This is the lower half of the flooded hull of a 100 m inspection ROV. In mm, x runs aft, y to starboard and z up from the ground.

1. Meet the upper half at z 150. Half-widths there: 37 at x -406, 46 at -375, 60 at -345, 87 at -305, 118 at -265, 132 at -225, 134 at -150, 133 from 0 to 130, 137 at 245, rounding to nothing at 400.
2. Stay open ahead of x -400 for the camera.
3. Sit on skids at z 12, under frame feet at z 14.5. M5 screws: y ±58, x -144.5, -92, 94.5 and 160.
4. Pass 84 mm vertical ducts at x -305 and 340.
5. At the upper edge, clear lamps (x -386 to -345, down to z 119), cables at x -284 and 288 (down to z 142), and 15 mm rails (x -177 to 253).
6. Drain fast, and let a hand reach plugs at x 136 to 174.
7. 30 a year.

Water stands on both sides, so this shell carries no depth pressure. It has to fair the hull, take knocks and be clamped at the keel. At 30 a year I vacuum form it from ASA over one tool and trim it on a router.

The wall is 2.5 mm, which exactly fills the space between skids and frame feet. To keep that on the sides too, I start from 6 mm sheet. Amidships the keel touches the tool first and keeps its thickness, so the other 132 mm of the sheet's width has to cover 310 mm of side, and a 2.5 mm sheet thins there to about 1.1 mm. That is too thin for knocks. The 6 mm sheet leaves 6 x 132 / 310 = 2.55 mm on average. The router then faces the flat keel down to 2.5 mm from outside and rounds its edges into the sides. The sides lean 15 degrees, so the shell releases from the tool, and a 10 mm outside radius leads into the flat keel.

The duct holes are 85 mm, for 0.5 mm of clearance all round. Along the upper edge I rout open notches instead of holes, so the shell drops away downward past everything that sticks out: 33 mm deep for the lamps, 20 mm for the bow cables, and 15.5 mm for the rails and stern cables.

Three 16 mm holes drain the keel. A 140 x 90 mm opening centred at x 190 drains the stern and admits a hand between the skids.

The part in CadQuery (millimetres):

```python
"""Lower shell."""

import math
import cadquery as cq

SIDES = (-1, 1)  # port, starboard
CLEAR = {2.5: 2.9, 3: 3.4, 4: 4.5, 5: 5.5, 6: 6.6}  # clearance holes, ISO 273
BOW, STERN, SEAM, KEEL, WALL = -400, 400, 150, 12, 2.5  # 6 mm sheet thins to this on the sides; the keel is faced down to it
STATIONS = [  # x, half width, height over the seam, fullness, depth under the seam before the keel is cut flat
    (-406, 37, 37, 2, 37), (-375, 46, 41, 2, 62), (-345, 60, 45, 2, 92), (-305, 87, 52, 2.1, 124), (-265, 118, 59, 2.4, 146),
    (-225, 132, 63, 2.6, 157), (-150, 134, 66, 2.7, 162), (0, 133, 67, 2.8, 162), (130, 133, 66, 2.8, 162), (245, 137, 61, 2.8, 162)]
LEAN = 15  # draft of the lower shell
SKIRT = 8  # the forming tools run on past the seam
FLOOR, CHINE_R = KEEL + WALL, 10  # the flat of the keel
TUNNEL_X = (-305, 340)
RIM_GAP = 0.5
DRAIN_D, DRAINS = 16, [(x, 0) for x in (-210, 30, 65)]
HAND_HOLE = (140, 90, 20, (190, 0, 0))  # in the keel: it drains the hull, and the plugs are rinsed and checked through it
LOWER_NOTCHES = [(-388, -332, 33), (-302, -274, 20), (-179, 302, 15.5)]  # for the lamps, the motor leads and the rails
SADDLE_X = (-144.5, 94.5)
SKID_Y = 58
KEEL_SCREWS_X = (-92, 160)
DUCT_D = 84
TUNNEL_Z = 128


def hull_section(x, half, deep, power, slope, skirt):
    """Half a superellipse across X that leans in from the seam; a skirt carries it on past the seam."""
    base, deep, half = SEAM + bool(skirt), deep + bool(skirt), half + 0.8 * slope * bool(skirt)
    lean = min(slope * deep, 0.4 * half)
    turns = [k * math.pi / 400 for k in range(401)]
    rise = [math.sin(t) ** (2 / power) if 0 < k < 400 else 0 for k, t in enumerate(turns)]
    fine = [cq.Vector(x, (half - lean * r) * math.copysign(abs(math.cos(t)) ** (2 / power), math.cos(t)), base - deep * r) for t, r in zip(turns, rise)]
    run = [0]
    for a, b in zip(fine, fine[1:]):
        run.append(run[-1] + (b - a).Length)
    points = [fine[0]]
    for k in range(1, 12):
        s = run[-1] * k / 12
        i = sum(r <= s for r in run) - 1
        points.append(fine[i] + (fine[i + 1] - fine[i]) * ((s - run[i]) / (run[i + 1] - run[i])))
    points.append(fine[-1])
    ways = [cq.Vector(0, -lean, -way * deep).normalized() * (run[-1] / 12) for way in (1, -1)]
    arch = cq.Edge.makeSpline(points, tangents=ways, parameters=list(range(13)), scale=False)
    hem = [cq.Vector(x, s * (half + skirt * lean / deep), base + skirt) for s in SIDES] if skirt else []
    corners = [fine[-1], *hem, fine[0]]
    return cq.Wire.assembleEdges([arch, *(cq.Edge.makeLine(a, b) for a, b in zip(corners, corners[1:]))])


def even(rows, count=46):
    """Rows at even steps, on curves that pass through the given ones and never overshoot them."""
    steps = [math.hypot(b[0] - a[0], max(abs(b[1] - a[1]), abs(b[2] - a[2]))) for a, b in zip(rows, rows[1:])]
    rates = [[(v - u) / h for u, v in zip(a, b)] for a, b, h in zip(rows, rows[1:], steps)]
    slopes = [rates[0], *([2 * p * q / (p + q) if p * q > 0 else 0 for p, q in zip(a, b)] for a, b in zip(rates, rates[1:])), rates[-1]]
    out = []
    for i in range(count):
        s, k = i * sum(steps) / (count - 1), 0
        while k < len(steps) - 1 and s > steps[k]:
            s, k = s - steps[k], k + 1
        t, h = s / steps[k], steps[k]
        out.append([(1 + 2 * t) * (1 - t) ** 2 * a + t * (1 - t) ** 2 * h * p + t * t * (3 - 2 * t) * b + t * t * (t - 1) * h * q
                    for a, b, p, q in zip(rows[k], rows[k + 1], slopes[k], slopes[k + 1])])
    return out


def hull_rows(inset=0):
    """Rows (x, half width, depth, fullness) of the lower half, lying inset under the skin."""
    rows = [(x, half, deep, power) for x, half, _, power, deep in STATIONS]
    waist, half, deep, power = rows[-1]
    rows += [(waist + (STERN - waist) * math.sin(t), half * math.cos(t), deep * math.cos(t), power) for t in map(math.radians, range(7, 85, 7))]
    if not inset:
        return even(rows)
    fine, inner = even(rows, 6000), []
    for x, _, _, power in even(rows):
        x += inset * (x == rows[0][0]) - inset * max(0, x - waist) / (STERN - waist)
        near = [(row, math.sqrt(inset ** 2 - (row[0] - x) ** 2)) for row in fine if abs(row[0] - x) < inset]
        inner.append((x, *(min(row[i] - depth for row, depth in near) for i in (1, 2)), power))
    return inner


def hull(inset=0, skirt=0):
    slope = math.tan(math.radians(LEAN))
    return cq.Solid.makeLoft([hull_section(*row, slope, skirt) for row in hull_rows(inset)])


def hole(d, height, spots):
    return cq.Workplane("XY").pushPoints(spots).circle(d / 2).extrude(height)


def block(xs, ys, zs):
    return (
        cq.Workplane("XY")
        .box(xs[1] - xs[0], ys[1] - ys[0], zs[1] - zs[0])
        .translate((sum(xs) / 2, sum(ys) / 2, sum(zs) / 2))
    )


def across(width, middle=0):
    return middle - width / 2, middle + width / 2


SKID_HOLES_X = (*SADDLE_X, *KEEL_SCREWS_X)


def shell_form(inset=0):
    """The solid under a shell's outside or, with inset = WALL, under its inside, which is the forming tool."""
    return (
        cq.Workplane(obj=hull(inset, SKIRT * bool(inset)))
        .cut(block(across(1000), across(400), (-50, KEEL + inset)))
        .faces("<Z").edges().fillet(CHINE_R - inset)
    )


length, width, radius, at = HAND_HOLE
hand_hole = (
    cq.Workplane("XY", origin=at)
    .rect(length, width)
    .extrude(FLOOR + 1)
    .edges("|Z").fillet(radius)
)

shell = (
    shell_form()
    .cut(shell_form(WALL))
    .cut(block((BOW - 50, BOW), across(200), (0, 300)))
    .cut(hole(DUCT_D + 2 * RIM_GAP, TUNNEL_Z, [(x, 0) for x in TUNNEL_X]))
    .cut(hole(DRAIN_D, FLOOR + 1, DRAINS))
    .cut(hand_hole)
    .cut(hole(CLEAR[5], FLOOR + 1, [(x, s * SKID_Y) for x in SKID_HOLES_X for s in SIDES]))
)
for start, end, depth in LOWER_NOTCHES:
    shell = shell.cut(block((start, end), across(400), (SEAM - depth, SEAM + 5)))

result = shell
```
